Water jets must not get in under a cable outlet on a warm motor housing. Its rim is 17 by 27 mm with a wall of 1.7, the long side across the motor, and two brass spacers 4 across keep it 1.5 off the housing. With the midpoint between the spacers as datum, they stand 10.4 to each side and the rim runs from 7 before to 10 behind. From 3 behind the datum the housing falls away at 1.5 degrees, 0.2 by the rim's end. A plug 23.3 by 4.1 passes through, centred 6.15 behind, its long side across the motor. The outlet is taken off for cable changes. One a motor, 10,000 a year.

The gap is not even: 1.5 in front and up to 1.7 at the rear. A thin, hard gasket would seal in front and leak behind. I take soft silicone 2 mm thick, which is squeezed by 25 per cent in front and still by 15 per cent at the rear edge. Silicone also bears the heat and recovers after the outlet has been off.

It is a flat shape, so a steel-rule die cuts it from sheet.

The outline follows the rim. The window is 13.6 by 14, with a cross slot of 4.3 by 23.6 for the plug, and leaves 1.7 of land under the rim's wall all round. Beside the window the land widens to 6.5 and holds the spacer holes. They are cut at 4.0, the spacers' own size, so the rubber closes round them. The narrowest land, outside each hole, is 1.1.

CAD program (FreeCAD, mm):

```python
"""Outlet gasket. At its free thickness; the outlet's rim squeezes it to 1.5 in front and 1.7 at the rear edge.

The origin is the middle of the front edge, 7 before the midpoint between the spacers. X runs to the rear, Y across the motor and Z out from the housing.
"""

import FreeCAD as App
import Part
from FreeCAD import Vector

WINDOW_H = 4.3
CAP_L = 17
CAP_W = 27
CAP_WALL = 1.7
CAP_SCREW_AT = (7, 10.4)
SPACER_D = 4
GASKET_FREE = 2
GASKET_WINDOW_W = 14
CAP_SCREWS = [(CAP_SCREW_AT[0], side * CAP_SCREW_AT[1]) for side in (1, -1)]


def rounded_plate(x, length, width, radius):
    """A plate of the gasket's thickness from x to the rear, centred across Y, with rounded corners."""
    plate = Part.makeBox(length, width, GASKET_FREE, Vector(x, -width / 2, 0))
    corners = [e for e in plate.Edges if e.BoundBox.ZLength > GASKET_FREE / 2]
    return plate.makeFillet(radius, corners)


gasket = rounded_plate(0, CAP_L, CAP_W, 0.5)
gasket = gasket.cut(rounded_plate(CAP_WALL, CAP_L - 2 * CAP_WALL, GASKET_WINDOW_W, 1))
gasket = gasket.cut(rounded_plate(CAP_L - CAP_WALL - WINDOW_H, WINDOW_H, CAP_W - 2 * CAP_WALL, 0.3))
for x, y in CAP_SCREWS:
    gasket = gasket.cut(Part.makeCylinder(SPACER_D / 2, GASKET_FREE, Vector(x, y, 0)))

result = gasket.removeSplitter()
Part.show(result)
```
